- Anchors both ends of a sacrificial wire loop to a lander's wall, joins them to a cable and lets a crew member tension the loop from outside. 20 a year for five new landers; it is renewed with the wire, so each further dive takes four more.
- Datum: an M6 bolt through the wall, along the wire's pull. The body must stand 3 to 13 mm off the wall, 8 mm as a rule. The bolt then reaches at least 17 mm beyond the body's back face.
- It must not turn. In two places a second M6 bolt stands 20 mm from the first; in the other two a flat flange runs 15.5 mm beside the bolt.
- Wire: up to 1.6 mm thick, legs 18 mm apart, each ending in a crimped ferrule 5.5 mm across and 5 mm long.
- Cable: 7 mm jacket, 2 mm core, soldered to one ferrule. The joint must stay dry at 11,000 m.
- Loop load up to 620 N.

The joint stays dry if it is cast in potting compound, so the plug is mostly a tray for that. I rout it from 19 mm PVC sheet, which insulates and bonds to the compound. For the 20 on new landers a mould isn't worth making; if further dives call for hundreds a year, one must be priced against routing.

From the back an 11 mm deep pocket has a way to each ferrule and a 10 mm trough for the cable, long enough to grip its jacket. The ferrules pull against the remaining 8 mm floor, through 1.8 mm holes. Each takes 310 N on 21 mm², or 15 MPa.

The bolt's thread is tapped right through between the wire's legs, so the pull is central. With the plug furthest from the wall, at least 12 mm of thread still holds.

One shape serves all four places. An open fork, 6.6 mm wide, slides over the second bolt; where there is none, the 30 mm wide body runs along the flange with 0.5 mm of play.

The model, in CadQuery:

```python
"""Burn wire plug."""

import math

import cadquery as cq

THICK = 19
CLEAR = {3: 3.4, 4: 4.5, 5: 5.5, 6: 6.6, 8: 9}
BURN_HALF = 9
BURN_HOLE = 1.8
FERRULE_WAY = 6
BURN_PLUG_W = 30
BURN_PLUG_X = (-28, 50)
BURN_POT_DEEP = 11
BURN_JOINT = 24
BURN_LEAD_W = 10
BURN_FORK = 17
SIDES = (-1, 1)


def burn_pot():
    """A way to each ferrule, and a trough for the lead."""
    pot = (
        cq.Workplane("XY", origin=(BURN_JOINT, 0, 0))
        .circle(BURN_LEAD_W / 2)
        .extrude(BURN_POT_DEEP)
        .union(
            cq.Workplane("XY", origin=(BURN_JOINT, 0, 0))
            .box(BURN_PLUG_X[1] - BURN_JOINT, BURN_LEAD_W, BURN_POT_DEEP, centered=(False, True, False))
        )
    )
    length = math.hypot(BURN_JOINT, BURN_HALF) + FERRULE_WAY
    for s in SIDES:
        angle = math.degrees(math.atan2(-s * BURN_HALF, BURN_JOINT))
        way = (
            cq.Workplane("XY")
            .center(BURN_JOINT / 2, s * BURN_HALF / 2)
            .slot2D(length, FERRULE_WAY, angle)
            .extrude(BURN_POT_DEEP)
        )
        pot = pot.union(way)
    return pot


fork = (
    cq.Workplane("XY", origin=(BURN_PLUG_X[0], 0, 0))
    .slot2D(2 * (-BURN_FORK - BURN_PLUG_X[0]) + CLEAR[6], CLEAR[6])
    .extrude(THICK)
)

plug = (
    cq.Workplane("XY", origin=(sum(BURN_PLUG_X) / 2, 0, 0))
    .box(BURN_PLUG_X[1] - BURN_PLUG_X[0], BURN_PLUG_W, THICK, centered=(True, True, False))
    .edges("|Z")
    .fillet(5)
    .cut(fork)
    .cut(burn_pot())
)

# The M6 thread is drawn at its major diameter.
plug = plug.faces(">Z").workplane(origin=(0, 0, THICK)).hole(6)
plug = (
    plug.faces(">Z")
    .workplane(origin=(0, 0, THICK))
    .pushPoints([(0, s * BURN_HALF) for s in SIDES])
    .hole(BURN_HOLE)
)

result = plug
```
